A drone gimbal's roll motor needs a body that also hangs it from the arm above. Origin: the roll axis at the motor's front seam; z aft, h upward.

- Inside, from the front: a stator carrier 47.95 mm across that ends at z = 18.2, with M2.5 threads facing aft at 21.5 mm either side of the axis, up and down. Behind it are a 44 mm circuit board, cut flat 18.1 mm above and below the axis, and leads, to z = 35.5, where a cap 52 mm across closes the end.
- Above: an arm 30 mm wide. Its end face is at h = 34, from z = 17 to 32. Its front face, z = 17, has M3 threads at h = 45, 9 mm either side, and ends at h = 56.1, where the arm steps forward to z = 11. Wires come down at z = 27, 8.5 mm to the right, seen from behind.
- In front: a 55 mm cup with a 2.5 mm pin at radius 25, which reaches 2 mm past the seam. It must stop at 48 degrees each way from straight down.

About 1.9 kg hangs 110 mm ahead of the seam, at up to 1.9 g. We build 200 yearly.

With the weight so far forward, the joint to the arm sees about 1.9 x 9.81 x 1.9 x 0.127 = 4.5 N m. I mill motor body and hanger as one piece in 6061, so only one joint has to carry it.

The barrel is 55 mm across, with a 48 mm bore to a shoulder at 18.2 mm. Behind that is a 45 mm chamber with two lugs for the long cap screws. A neck 30 mm wide and 21 mm thick rises to h = 34, with 6.5 mm radii where it leaves the barrel.

The load tips the front down and presses the neck's rear edge up against the arm's end. A tongue, 6 mm thick and 22 mm high, laps the arm's front face, and two countersunk M3 screws there hold the rest, about 200 N each.

A 6 mm hole brings the wires down through the neck. In the front face an arc-shaped groove, cut 3 mm wide and 2.5 mm deep, lets the pin travel and stops it at 48 degrees. It runs 0.5 mm into the bore, so it is open on the inside and 2.5 mm wide in the metal, with 1 mm of wall outside it.

The model, in FreeCAD:

```python
"""Roll housing. The origin is on the roll axis at the front seam; y points down, z aft, and x to the left, seen from behind.

The POST, LAP and ROLL_WAY figures are places in the aircraft, where y runs aft and z up: the seam is at y = ROLL_Y, the axis at z = AXIS_Z.
"""

import math
import FreeCAD as App
import Part
from FreeCAD import Vector

CLEAR = {2: 2.2, 2.5: 2.7, 3: 3.4, 4: 4.5, 5: 5.5}
SINK = {2: 4.5, 2.5: 5.6, 3: 6.7, 5: 11.2}  # ISO 10642 heads
CARRIER_D = 48
CARRIER_TOP = 18.2
CHAMBER_D, LUG_R, LUG_D = 45, 21.5, 6
LUGS = [(0, -LUG_R), (0, LUG_R)]
AXIS_Z = 149
ROLL_Y = 92
BARREL_D = 55
ROLL_STOPS = (-48, 48)
STOP_R = 25
STOP_H = 2
ROLL_PIN_D = 2.5
ROLL_END = 35.5
LINK_W = 30
POST_FRONT = 103
POST_BACK = 124
LAP_LOW, LAP_TOP, LAP_Y = 183, 205, 109
LAP_SCREWS = [(-9, 194), (9, 194)]
ROLL_WAY = (-8.5, 119)
WAY_D = 6


def rod(d, low, high, at=(0, 0)):
    return Part.makeCylinder(d / 2, high - low, Vector(*at, low))


def sunk_holes(part, thread, face, through, at):
    """Clearance holes from face to through, countersunk at face."""
    toward = Vector(0, 0, 1 if through > face else -1)
    for x, y in at:
        part = part.cut(rod(CLEAR[thread], min(face, through), max(face, through), (x, y)))
        part = part.cut(Part.makeCone(SINK[thread] / 2, thread / 2, (SINK[thread] - thread) / 2, Vector(x, y, face), toward))
    return part


def lead_in(part, d, face, toward, wide):
    """Chamfers the mouth of a bore that runs from face toward that height."""
    direction = Vector(0, 0, 1 if toward > face else -1)
    return part.cut(Part.makeCone(d / 2 + wide, d / 2, wide, Vector(0, 0, face), direction))


def arc(a, b, c):
    return Part.Arc(a, b, c).toShape()


def fillet_arc(a, b, centre):
    """The short arc from a to b around centre."""
    middle = (a + b) * 0.5 - centre
    return arc(a, centre + middle * ((a - centre).Length / middle.Length), b)


def flip(v):
    return Vector(-v.x, v.y, v.z)


def polar(r, angle):
    return Vector(r * math.cos(math.radians(angle)), r * math.sin(math.radians(angle)), 0)


def prism(edges, low, high):
    face = Part.Face(Part.Wire(edges))
    face.translate(Vector(0, 0, low))
    return face.extrude(Vector(0, 0, high - low))


def drive_room(part, end, mouth=0):
    """In a housing: the bore for the stator carrier, then the board's chamber with two screw lugs."""
    part = part.cut(rod(CARRIER_D, mouth, CARRIER_TOP))
    part = lead_in(part, CARRIER_D, mouth, CARRIER_TOP, wide=0.3)

    # fillets between the chamber wall and the lugs
    r = 3.2
    to_axis, to_lug = CHAMBER_D / 2 - r, LUG_D / 2 + r
    y = (to_axis**2 - to_lug**2 + LUG_R**2) / (2 * LUG_R)
    centre = Vector(math.sqrt(to_axis**2 - y**2), y, 0)
    lug = Vector(0, LUG_R, 0)
    on_wall = centre * (CHAMBER_D / 2 / to_axis)
    on_lug = lug + (centre - lug) * (LUG_D / 2 / to_lug)
    edges = []
    for side in (1, -1):
        wall_0 = Vector(on_wall.x, -on_wall.y, 0) * side
        wall_1, lug_1 = on_wall * side, on_lug * side
        lug_2, wall_2 = flip(on_lug) * side, flip(on_wall) * side
        edges += [
            arc(wall_0, Vector(side * CHAMBER_D / 2, 0, 0), wall_1),
            fillet_arc(wall_1, lug_1, centre * side),
            arc(lug_1, Vector(0, side * (LUG_R - LUG_D / 2), 0), lug_2),
            fillet_arc(lug_2, wall_2, flip(centre) * side),
        ]
    part = part.cut(prism(edges, CARRIER_TOP, end))
    for at in LUGS:
        part = part.cut(rod(CLEAR[2.5], CARRIER_TOP, end, at))
    return part


front, lap, back = POST_FRONT - ROLL_Y, LAP_Y - ROLL_Y, POST_BACK - ROLL_Y
p = rod(BARREL_D, 0, ROLL_END)

# neck, filleted into the barrel
r = 6.5
x = LINK_W / 2 + r
centre = Vector(x, -math.sqrt((BARREL_D / 2 + r)**2 - x**2), 0)
on_barrel = centre * (BARREL_D / 2 / (BARREL_D / 2 + r))
on_side = Vector(LINK_W / 2, centre.y, 0)
corner = Vector(LINK_W / 2, AXIS_Z - LAP_LOW, 0)
neck = prism([
    arc(on_barrel, Vector(0, BARREL_D / 2, 0), flip(on_barrel)),
    fillet_arc(flip(on_barrel), flip(on_side), flip(centre)),
    Part.LineSegment(flip(on_side), flip(corner)).toShape(),
    Part.LineSegment(flip(corner), corner).toShape(),
    Part.LineSegment(corner, on_side).toShape(),
    fillet_arc(on_side, on_barrel, centre),
], front, back)
p = p.fuse(neck).removeSplitter()
p = p.fuse(Part.makeBox(LINK_W, LAP_TOP - LAP_LOW, lap - front, Vector(-LINK_W / 2, AXIS_Z - LAP_TOP, front))).removeSplitter()

p = drive_room(p, ROLL_END)

# the stop pin's way
swing = ROLL_STOPS[1] - math.degrees(0.25 / STOP_R)
start, end = 90 - swing, 90 + swing
half = (ROLL_PIN_D + 0.5) / 2
inner, outer = STOP_R - half, STOP_R + half
p = p.cut(prism([
    arc(polar(outer, start), polar(outer, 90), polar(outer, end)),
    arc(polar(outer, end), polar(STOP_R, end) + polar(half, end + 90), polar(inner, end)),
    arc(polar(inner, end), polar(inner, 90), polar(inner, start)),
    arc(polar(inner, start), polar(STOP_R, start) + polar(half, start - 90), polar(outer, start)),
], 0, STOP_H + 0.5))

p = sunk_holes(p, 3, front, lap, [(x, AXIS_Z - z) for x, z in LAP_SCREWS])
p = p.cut(Part.makeCylinder(WAY_D / 2, LAP_LOW - AXIS_Z - 17, Vector(ROLL_WAY[0], -17, ROLL_WAY[1] - ROLL_Y), Vector(0, -1, 0)))

result = p.removeSplitter()
Part.show(result)
```
